- Guides the brush that takes welding return current off a slip ring in a positioner's headstock.
- Datum: the turning axis (z up, y across) and a machined wall square to it.
- Slip ring: 78 mm diameter. The brush's centre is 30 mm from the wall.
- Brush: 43.8 mm diameter, its top at z = 69 when new. A 16 mm stem, 5 mm off centre in y, rises from it; the lead leaves the stem at z = 133.
- Spring: 26 mm outside, sits round the stem and gives 40 N at 28 mm length.
- The brush wears by 15 mm.
- Wall: M6 threads at y = ±28, z = 85.
- Up to 500 A flows; none may reach the wall.
- Warm, with conductive dust. 80 a year.

No current may reach the wall, so the holder itself is the insulator: a block of phenolic laminate, which also stands the warmth. It is milled, 60 × 72 × 60 mm, and needs no mould.

A 44 mm bore gives the brush 0.2 mm of play. Its roof lies at z = 97, where the spring is 28 mm long, and is 8 mm thick. The stem passes a 16.5 mm hole 5 mm off centre, so the brush can't turn and its hollow end stays matched to the ring.

The underside stands 6 mm clear of the ring. A new brush is guided over 24 mm, a worn one over only 9, and then the stem's hole helps to keep it upright. At full wear the lead's centre is still 13 mm above the block.

Two 6.6 mm holes run through to the wall. They leave 2.7 mm of laminate to the bore, which is the thinnest insulation.

The part in build123d (millimetres):

```python
"""Brush holder. Of phenolic laminate, which keeps the return off the housing; origin on the turning axis, under the brush's centre, with the wall at x = 30."""

import math
from build123d import *

CLEAR = {3: 3.4, 4: 4.5, 5: 5.5, 6: 6.6, 8: 9, 10: 11, 12: 13.5, 16: 18}  # ISO 273, medium, but for M16, which has 17.5 there
CUT = Mode.SUBTRACT
CENTRE = ((0, 0),)
SKETCH_PLANE = {"X": Plane.YZ, "Y": Plane.XZ, "Z": Plane.XY}


def spot(axis, height, point=(0, 0)):
    """A sketch point at a height along an axis. Sketches are (y, z) for X, (x, z) for Y and (x, y) for Z."""
    u, v = point
    return Vector({"X": (height, u, v), "Y": (u, height, v), "Z": (u, v, height)}[axis[-1]])


def heading(way):
    return spot(way, -1 if way[0] == "-" else 1)


def facing(way, height, point=(0, 0)):
    """The place at a sketch point whose z looks along a way such as "-Y"."""
    return Plane(spot(way, height, point), SKETCH_PLANE[way[-1]].x_dir, heading(way)).location


def outline(*corners):
    """A sketch through corners (u, v) or (u, v, radius)."""
    with BuildSketch(mode=Mode.PRIVATE) as sketch:
        add(Face(Wire.make_polygon([c[:2] for c in corners])))
        for u, v, *radius in corners:
            if radius and radius[0]:
                fillet(sketch.vertices().sort_by_distance((u, v, 0))[0], radius[0])
    return sketch.face()


def oblong(u0, u1, v0, v1, radius=0):
    return outline((u0, v0, radius), (u1, v0, radius), (u1, v1, radius), (u0, v1, radius))


def prism(sketch, axis, start, end, mode=Mode.ADD, blend=0, draft=0, both=False, at=Location()):
    """Extrudes a sketch along an axis; blend rounds the edges of its end, or of both ends."""
    way = spot(axis, math.copysign(1, end - start))
    face = Pos(spot(axis, start)) * SKETCH_PLANE[axis].location * sketch
    face = face if face.normal_at().dot(way) > 0 else -face
    solid = extrude(face, abs(end - start), taper=draft, mode=Mode.PRIVATE).solid()
    if blend:
        ends = solid.edges().group_by(Axis((0, 0, 0), way))
        solid = solid.fillet(blend, ends[-1] + ends[0] if both else ends[-1])
    add(at * solid, mode=mode)


def boss(diameter, axis, start, end, points=CENTRE, mode=Mode.ADD, at=Location()):
    with Locations(*[at * facing(axis, (start + end) / 2, p) for p in points]):
        Cylinder(diameter / 2, abs(end - start), mode=mode)


def bore(diameter, axis, start, end, points=CENTRE, at=Location()):
    boss(diameter, axis, start, end, points, CUT, at)


HEAD_MOTOR = -143
BRUSH_X = -173
BRUSH_D = 44
STEM_AT = (0, 5)  # off centre, so that the brush can't turn
HOLDER_Z, HOLDER_TOP, HOLDER_ROOF, HOLDER_LENGTH, HOLDER_W, HOLDER_SCREWS = 45, 105, 97, 60, 72, [(-28, 85), (28, 85)]

wall = HEAD_MOTOR - BRUSH_X
with BuildPart() as holder:
    prism(oblong(wall - HOLDER_LENGTH, wall, -HOLDER_W / 2, HOLDER_W / 2, 3), "Z", HOLDER_Z, HOLDER_TOP)
    bore(BRUSH_D, "Z", HOLDER_Z, HOLDER_ROOF)
    bore(16.5, "Z", HOLDER_Z, HOLDER_TOP, [STEM_AT])
    bore(CLEAR[6], "X", wall - HOLDER_LENGTH, wall, HOLDER_SCREWS)

result = holder.part
```
